The main switch, fuse and charging socket of an indoor robot sit on this small panel at the back of its base. It is screwed over openings in a curved plastic cover. The datum is the point where the panel's centre touches the cover, x across and y up.

- Switch: snaps into a 23 mm hole at (−40, 0), panel about 2 mm.
- Fuse holder and socket: M12 at (0, 0) and (40, 0), with nuts behind, 18 mm across flats.
- Cover: openings of 28, 24 and 24 mm behind the three; its surface falls away by about 2 mm at the panel's upper edge.
- Fastening points: M4 threads behind the cover at (±81, ±26).
- Staff plug in the charger every day, so the panel must not rock.
- It must take paint in the cover's colour and shed splashes.
- 100 a year.

The back has to match a curved cover while the front stays flat for the three units. Printing gives both at 100 a year. I use ABS, solid, printed on its face, then sanded and painted.

The panel is 180 × 72 mm with 10 mm corners. Its front stands 2 mm off the datum, and its rim is cut to the cover's curve with 0.04 mm left for paint. The rim therefore bears all round and the panel does not rock when a plug is pushed in.

Behind the units a 140 × 48 pocket leaves a flat web 2 mm thick, which suits the switch's snaps and gives the M12 nuts a flat seat. The holes are 23 mm for the switch and 12.2 mm for fuse and socket. Four 4.5 mm screw holes stand outside the pocket, in the rim, where the screws press straight onto the cover.

The panel's top edge is a ledge about 4 mm deep that slopes nearly 5 degrees towards the cover. With a bare joint, water that runs down the cover would creep behind the rim to the openings and the live terminals. I therefore seal it with a 2 mm bead of neutral-cure silicone in the corner between panel and cover, along the top edge and down both sides, laid once the painted panel is screwed on; the lower edge stays open as a drain. Whoever takes the panel off cuts the bead and lays a new one afterwards.

CAD program (build123d, mm):

```python
"""Hatch."""

import functools
import math
from build123d import *

BASE_ROWS = [(5, 277, 264, 264, 5, 0), (70, 274, 261, 261, 5, 0), (135, 271, 258, 258, 5, 0), (180, 268, 254, 254, 4.8, 3), (222, 260, 243, 243, 4.3, 12),
             (263, 243, 222, 222, 3.5, 25), (291, 219, 197, 197, 2.8, 33), (307, 194, 174, 174, 2.4, 35), (323, 140, 122, 122, 2.2, 24), (331, 50, 45, 45, 2, 0)]  # the wall leans in 2.6 degrees up to a height of 135, and nearly 5 at the panel's centre
SEAM_DRAFT = 3  # half shells lean in from their seam by so many degrees
PAINT_GAP = 0.04
CLEAR = {3: 3.4, 4: 4.5, 5: 5.5, 6: 6.6, 8: 9, 10: 10.5}
HATCH_Z, HATCH, HATCH_T, HATCH_WINDOW, HATCH_PITCH = 152, (180, 72), 2, (140, 48), (162, 52)
SWITCH_AT, FUSE_AT, SOCKET_AT = (-40, 0), (0, 0), (40, 0)
CUT = Mode.SUBTRACT


def grid(across, along):
    return [(x * across / 2, y * along / 2) for x in (-1, 1) for y in (-1, 1)]


def oval(turn, n):
    """A point of the unit oval of fullness n."""
    c, s = math.cos(turn), math.sin(turn)
    r = (abs(c) ** n + abs(s) ** n) ** (-1 / n)
    return r * c, r * s


def ring(points):
    return Wire([Edge.make_spline(points, periodic=True, parameters=list(range(len(points) + 1)))])


def blend(rows, count):
    """Rows at even steps, on curves that pass through the given ones and never overshoot them."""
    steps = [math.dist(a[:4], b[:4]) for a, b in zip(rows, rows[1:])]
    rates = [[(v - u) / h for u, v in zip(a, b)] for a, b, h in zip(rows, rows[1:], steps)]
    slopes = [rates[0], *([2 * p * q / (p + q) if p * q > 0 else 0 for p, q in zip(a, b)] for a, b in zip(rates, rates[1:])), rates[-1]]
    out = []
    for i in range(count):
        s, k = i * sum(steps) / (count - 1), 0
        while k < len(steps) - 1 and s > steps[k]:
            s, k = s - steps[k], k + 1
        t, h = s / steps[k], steps[k]
        out.append([(1 + 2 * t) * (1 - t) ** 2 * a + t * (1 - t) ** 2 * h * p + t * t * (3 - 2 * t) * b + t * t * (t - 1) * h * q for a, b, p, q in zip(rows[k], rows[k + 1], slopes[k], slopes[k + 1])])
    return out


def skin_point(row, turn):
    z, width, front, back, n, dip = row
    u, v = oval(turn, n)
    return Vector(width * u, v * ((front + back) / 2 + (back - front) / 2 * math.tanh(3 * v) / math.tanh(3)), z - dip * math.sin(turn) ** 2)


def skin(rows, inset=0.0, side=0, sections=30):
    """A smooth upright solid through the rows, its surface moved inward by inset; side -1 or 1 gives the front or back half, with draft from the seam."""
    fine, wires = blend(rows, 4 * sections + 1), []
    turns = [side * math.pi * j / 20 for j in range(21)] if side else [math.pi / 2 + math.pi * (j + 0.5) / 20 for j in range(40)]
    for k in range(0, len(fine), 4):
        points = []
        for turn in turns:
            point = skin_point(fine[k], turn)
            sideways = skin_point(fine[k], turn + 0.01) - skin_point(fine[k], turn - 0.01)
            normal = sideways.cross(skin_point(fine[min(k + 1, len(fine) - 1)], turn) - skin_point(fine[max(k - 1, 0)], turn)).normalized()
            point -= normal * inset + Vector(normal.X, 0, normal.Z) * side * point.Y * math.tan(math.radians(SEAM_DRAFT))
            points.append(Vector(point.X, 0, point.Z) if side and turn in (turns[0], turns[-1]) else point)
        if k in (0, len(fine) - 1):
            points = [Vector(p.X, p.Y, points[0].Z) for p in points]
        wires.append(Wire([Edge.make_spline(points, parameters=list(range(21))), Edge.make_line(points[-1], points[0])]) if side else ring(points))
    return Solid.make_loft(wires)


@functools.cache
def base_body(inset=0.0):
    return skin(BASE_ROWS, inset)


@functools.cache
def wall_plane(body, start, way):
    """The plane that touches a body where a line from inside leaves it; z points out, y upward."""
    point, normal = max(body.find_intersection_points(Axis(start, way)), key=lambda hit: hit[0].dot(Vector(way)))
    normal *= math.copysign(1, normal.dot(Vector(way)))
    return Plane(point, Vector(0, 0, 1).cross(normal), normal)


def hatch_plane():
    return wall_plane(base_body(), (0, 0, HATCH_Z), (0, 1, 0))


# Once the panel is screwed on, a 2 mm bead of neutral-cure silicone seals its top edge and both sides to the cover; the lower edge stays open as a drain
with BuildPart() as hatch:
    with BuildSketch(Plane.XY.offset(HATCH_T)):
        RectangleRounded(*HATCH, 10)
    extrude(amount=-12)
    add(hatch_plane().location.inverse() * base_body(-PAINT_GAP), mode=CUT)
    with BuildSketch():
        RectangleRounded(*HATCH_WINDOW, 6)
    extrude(amount=-12, mode=CUT)
    for centre, size in ((SWITCH_AT, 23), (FUSE_AT, 12.2), (SOCKET_AT, 12.2), *((p, CLEAR[4]) for p in grid(*HATCH_PITCH))):
        with Locations(centre):
            Cylinder(size / 2, 30, mode=CUT)

result = hatch.part
```
